We need a foot that bolts a 4 kg reactor to a cabinet panel. One goes at the front and the same part, turned round, at the back: 40,000 a year.

Measure from the reactor's centre plane and the panel. The foot seats on steel bushes whose faces are 15.25 mm from the centre plane. Two M4 bolts hold it there, 56.25 mm either side of the middle and 21 mm above the panel. Coils overhang from 34 mm up.

The panel has M6 or 1/4 in bolts. They stand 25.8 mm from the centre plane, in pairs 25.4, 50.8 or 101.6 mm apart, or 40.5 mm from it in a pair 80.4 mm apart. All must fit without drilling. The panel may be upright, with the weight acting 65 mm off it; at worst that lifts one foot's upright with 80 N. A pull on a wire can put 120 N on one panel bolt. A hand's push of 200 N, 110 mm above the panel, can put 180 N on each bolt of the 80.4 mm pair. The foot also earths the core, so its contact faces must conduct and resist rust.

An angle of 2.5 mm mild steel, stamped and bent in a progressive die and then plated, does the job and conducts. The sole points outward, because bolts under the core couldn't be reached. The upright is 26 mm high, which covers the M4 bolts and stays under the coils.

Six open slots, 7.9 mm wide, take the three pairs at 25.8 mm. The outer slots are wide of the 80.4 mm pair, so each has a branch inward at 40.5 mm.

A second branch, at 25.8 mm, would serve none of the bolt pairs and would leave a neck 6.9 mm wide beside the next slot, 14.7 mm from the bolt. The wire pull would give 120 × 14.7 / 7.2 = 245 MPa there, just past the steel's 235 MPa yield, and the hand's push 180 × 14.7 / 7.2 = 368 MPa, far past it. So the outer slots have one branch each, which leaves 17.5 mm of steel between the slots there. With 40 N a side at the upright, 24 mm from the panel bolt, it bends at no more than 40 × 24 / 18.2 = 53 MPa. The wire pull gives 120 × 14.7 / 18.2 = 97 MPa and the push 180 × 14.7 / 18.2 = 145 MPa, both below yield. The branch at 40.5 mm leaves a neck as narrow, but in line with the bolt, where these loads have no lever. Both loads must still be tested. The inside bend radius equals the sheet's thickness.

The part in build123d (millimetres):

```python
"""Foot."""

from build123d import *

DOWN = (Align.CENTER, Align.CENTER, Align.MAX)
SIDES = (-1, 1)
CORE_W, STACK = 122, 25.5
LEG_W = 22.5
YOKE_H = (CORE_W - 3 * LEG_W) / 2
LEG_PITCH = LEG_W + YOKE_H
BOLT_X = 56.25
LOW_BOLT_Z = 21
BOLT_HOLE = 4.5
BUSH_L = 2.5
SEAT_Y = STACK / 2 + BUSH_L
SHEET, BEND_R = 2.5, 2.5
FOOT_L, FOOT_H, FOOT_Y = 122.2, 26, 49.4
SLOT_W, SLOT_XS, SLOT_Y = 7.9, (12.7, 25.4, 50.8), 25.8
BRANCH_X, BRANCH_Y = 40.2, 40.5
TIP_R, FINGER_R, SLOT_R = 1.25, 2.5, 3
UPRIGHT_Y = SEAT_Y + SHEET
DIMPLE_X, DIMPLE_Z, DIMPLE_D, DIMPLE_H = LEG_PITCH / 2, 16.5, 2.5, 1.2

with BuildPart() as foot:
    with BuildSketch(Plane.YZ) as angle:
        Polygon((-FOOT_Y, 0), (-SEAT_Y, 0), (-SEAT_Y, FOOT_H), (-UPRIGHT_Y, FOOT_H), (-UPRIGHT_Y, SHEET), (-FOOT_Y, SHEET), align=None)
        fillet(angle.vertices().sort_by_distance((-SEAT_Y, 0))[0], BEND_R + SHEET)
        fillet(angle.vertices().sort_by_distance((-UPRIGHT_Y, SHEET))[0], BEND_R)
    extrude(amount=FOOT_L / 2, both=True)
    # Six open slots; the outer two have a branch each, and the steel behind it stays whole for strength
    with BuildSketch() as plan:
        Rectangle(FOOT_L / 2, FOOT_Y, align=(Align.MIN, Align.MAX))
        with Locations([(x, -FOOT_Y) for x in SLOT_XS[:-1]]):
            SlotCenterToCenter(2 * (FOOT_Y - SLOT_Y), SLOT_W, rotation=90, mode=Mode.SUBTRACT)
        with Locations((SLOT_XS[-1], -FOOT_Y)):
            RectangleRounded(SLOT_W, 2 * (FOOT_Y - SLOT_Y) + SLOT_W, SLOT_R, mode=Mode.SUBTRACT)
        with Locations(((BRANCH_X + SLOT_XS[-1]) / 2, -BRANCH_Y)):
            SlotCenterToCenter(SLOT_XS[-1] - BRANCH_X, SLOT_W, mode=Mode.SUBTRACT)
        fillet([v for v in plan.vertices() if v.X > BRANCH_X + 1 and -BRANCH_Y < v.Y < -SLOT_Y], FINGER_R)
        fillet([v for v in plan.vertices() if v.X > 0 and v.Y < -BRANCH_Y and abs(v.X - BRANCH_X) > 1], TIP_R)
        mirror(about=Plane.YZ)
    extrude(amount=FOOT_H, mode=Mode.INTERSECT)
    with Locations(Plane.XZ.offset(UPRIGHT_Y)):
        with Locations([(s * BOLT_X, LOW_BOLT_Z) for s in SIDES]):
            Hole(BOLT_HOLE / 2, SHEET)
    for y, mode in ((SEAT_Y, Mode.ADD), (UPRIGHT_Y, Mode.SUBTRACT)):
        with Locations(Plane.XZ.offset(y) * Pos(DIMPLE_X, DIMPLE_Z)):
            Cone(DIMPLE_D / 2, DIMPLE_D / 2 + DIMPLE_H, DIMPLE_H, align=DOWN, mode=mode)

result = foot.part
```
